A capacitive caliper needs a cover over its copper scale that also shows coarse graduations, 0 to 150 mm along the lower edge and 0 to 6 in along the upper. Measured from the closed jaw faces, the copper strip runs from −14.5 to 220.5 mm, is 12.9 mm wide and has two 1.8 mm screw holes at 215.7 mm, 4.6 mm either side of its middle; it lies 0.15 mm below the beam's face, and the sensor's electrodes pass 0.30 mm above it. The head's front edge stands at 0 when closed and must leave the zero lines in view, soft lips wipe the surface at every stroke among oil and fine swarf, and 100,000 are needed a year.

The sensor reads through this piece, so it must be an insulator, thin and even. I use self-adhesive polyester, 0.1 mm with its adhesive. That leaves its surface 0.05 mm below the beam's face and 0.2 mm clear of the electrodes.

The outline and holes repeat the strip's. A laser cuts them and engraves the lines in the same job, so lines and holes share one position. The lines are 0.15 mm wide and 0.05 mm deep, half the thickness, so the wiping lips do not rub on raised ink.

Millimetre lines are 3.6 mm long, 4.8 mm at each five and 6.2 mm at each ten. Inch lines come every tenth, 1.8 mm long and 3 mm at full inches. Both scales start 1 mm ahead of the closed head's front edge, so the zero line stays visible.

Lines alone would mean counting from zero at every reading, up to 15 long ones on the millimetre scale. So the same laser job engraves 0 to 150 at the ten-millimetre lines and 0 to 6 at the full inches. The figures are 1.5 mm high and 0.05 mm deep, in straight strokes as wide as the lines. They stand 0.4 mm clear of the short lines' ends and on the jaw side of each long one, where the head does not cover them at that reading.

CAD program (CadQuery, mm):

```python
"""Scale label."""

import cadquery as cq

LENGTH = 235
NOSE = -14.5
LABEL_T = 0.1
SCALE_W = 12.9
ZERO_X, TICK_W, TICK_DEPTH = -1, 0.15, LABEL_T / 2
MM_TICKS = [(ZERO_X + i, 6.2 if i % 10 == 0 else 4.8 if i % 5 == 0 else 3.6) for i in range(151)]
INCH_TICKS = [(ZERO_X + 2.54 * i, 3 if i % 10 == 0 else 1.8) for i in range(61)]
FIGURE_W, FIGURE_H, FIGURE_PITCH, FIGURE_GAP = 0.8, 1.5, 1.2, 0.4
STROKE_X, STROKE_Y = (FIGURE_W - TICK_W) / 2, (FIGURE_H - TICK_W) / 2
STROKES = [  # x and y from a digit's middle, width, height, and the digits that have the stroke
    (0, STROKE_Y, FIGURE_W, TICK_W, "02356789"),
    (0, 0, FIGURE_W, TICK_W, "2345689"),
    (0, -STROKE_Y, FIGURE_W, TICK_W, "0235689"),
    (-STROKE_X, FIGURE_H / 4, TICK_W, FIGURE_H / 2, "045689"),
    (STROKE_X, FIGURE_H / 4, TICK_W, FIGURE_H / 2, "01234789"),
    (-STROKE_X, -FIGURE_H / 4, TICK_W, FIGURE_H / 2, "0268"),
    (STROKE_X, -FIGURE_H / 4, TICK_W, FIGURE_H / 2, "013456789"),
]
STOP_X = 215.7
STOP_SCREW_YS = (-4.6, 4.6)
STOP_HOLE = 1.8
STOP_SCREWS = [(STOP_X, y) for y in STOP_SCREW_YS]


def scale_blank(thickness):
    return (
        cq.Workplane("XY")
        .moveTo(NOSE + LENGTH / 2, 0)
        .rect(LENGTH, SCALE_W)
        .pushPoints(STOP_SCREWS)
        .circle(STOP_HOLE / 2)
        .extrude(thickness)
    )


def figures(side, ticks, step):
    """Each digit with its middle: on the jaw side of every tenth line, clear of the short lines."""
    y = side * (SCALE_W / 2 - ticks[1][1] - FIGURE_GAP - FIGURE_H / 2)
    return [
        (digit, x - FIGURE_GAP - FIGURE_W / 2 - place * FIGURE_PITCH, y)
        for i, (x, _) in enumerate(ticks[::10])
        for place, digit in enumerate(reversed(str(i * step)))
    ]


label = scale_blank(LABEL_T)
for side, ticks in ((-1, MM_TICKS), (1, INCH_TICKS)):
    for tick_length in sorted({length for _, length in ticks}):
        y = side * (SCALE_W - tick_length) / 2
        grooves = (
            cq.Workplane("XY", origin=(0, 0, LABEL_T))
            .pushPoints([(x, y) for x, length in ticks if length == tick_length])
            .rect(TICK_W, tick_length)
            .extrude(-TICK_DEPTH)
        )
        label = label.cut(grooves)

digits = figures(-1, MM_TICKS, 10) + figures(1, INCH_TICKS, 1)
for stroke_x, stroke_y, width, height, users in STROKES:
    grooves = (
        cq.Workplane("XY", origin=(0, 0, LABEL_T))
        .pushPoints([(x + stroke_x, y + stroke_y) for digit, x, y in digits if digit in users])
        .rect(width, height)
        .extrude(-TICK_DEPTH)
    )
    label = label.cut(grooves)

result = label
```
